On each side of a folding chair, something has to tie the front leg to the rear leg near the floor. The legs are upright 22 mm tubes with their axes 412 mm apart. Two 6 mm rivets run fore and aft through each leg, 95 and 127 mm above the floor. At the rear leg there is a 1.6 mm washer on each rivet, between leg and stretcher; at the front the two touch.

A sitter who leans back racks the side with 125 N, which puts about 25 N m into each end of this piece. Any open end gets a soft plug that reaches 11 mm in. It must stay off the floor, and it gets wet and muddy. The chair has two, so 40,000 a year.

A straight bar would need brackets or welds to take two rivets one above the other. I bend a tube into a shallow U instead, so that its upturned ends lie flat along the legs. It is 388.4 mm over the ends, which fills the 390 mm between the legs less the washer.

The tube is 22 × 2 mm 6061-T6, bent soft at 60 mm radius, aged, drilled and anodised. The bends finish 80 mm above the floor and the ends stop at 142, so both holes are on straight tube and the plug clears the upper one by 0.9 mm.

The 32 mm between rivets turns 25 N m into about 780 N on each. At a drilled section, with 350 mm³ left, the stress is about 71 MPa, far below the yield of 240. The middle run clears the floor by 9 mm, which is little on rough grass. The ends turn up, so without a drain the water that creeps in past the rivets would stay in the middle run. I let it out through a 5 mm hole in the lower wall at mid-length, where racking bends the tube least.

The part in CadQuery (millimetres):

```python
"""Stretcher."""

import cadquery as cq

TUBE_D, BEND_R = 22, 60
TUBE_WALL = 2
TUBE_R = TUBE_D / 2
HOLE_D = 6.2
DRAIN_D = 5
WASHER_T = 1.6
LAYER = TUBE_D + WASHER_T  # from axis to axis of two tubes with a washer between them
DEPTH = 412
STRETCHER_Z, STRETCHER_TOP, STRETCHER_RIVETS = 20, 142, (95, 127)
STRETCHER_SPAN = DEPTH - TUBE_D - LAYER

width = STRETCHER_SPAN
ends = STRETCHER_TOP
bow = STRETCHER_Z

path = (
    cq.Workplane("YZ")
    .moveTo(0, ends)
    .lineTo(0, bow + BEND_R)
    .tangentArcPoint((BEND_R, bow), relative=False)
    .lineTo(width - BEND_R, bow)
    .tangentArcPoint((width, bow + BEND_R), relative=False)
    .lineTo(width, ends)
)

tube = (
    cq.Workplane("XY", origin=(0, 0, ends))
    .circle(TUBE_R)
    .circle(TUBE_R - TUBE_WALL)
    .sweep(path)
)

# What the drill takes out of both upturned ends.
drills = (
    cq.Workplane("XZ", origin=(0, width + TUBE_D, 0))
    .pushPoints([(0, z) for z in STRETCHER_RIVETS])
    .circle(HOLE_D / 2)
    .extrude(width + 2 * TUBE_D)
)

# Lets water out of the middle run; through the lower wall only.
drain = cq.Workplane("XY", origin=(0, width / 2, 0)).circle(DRAIN_D / 2).extrude(bow)

result = tube.cut(drills).cut(drain)
```
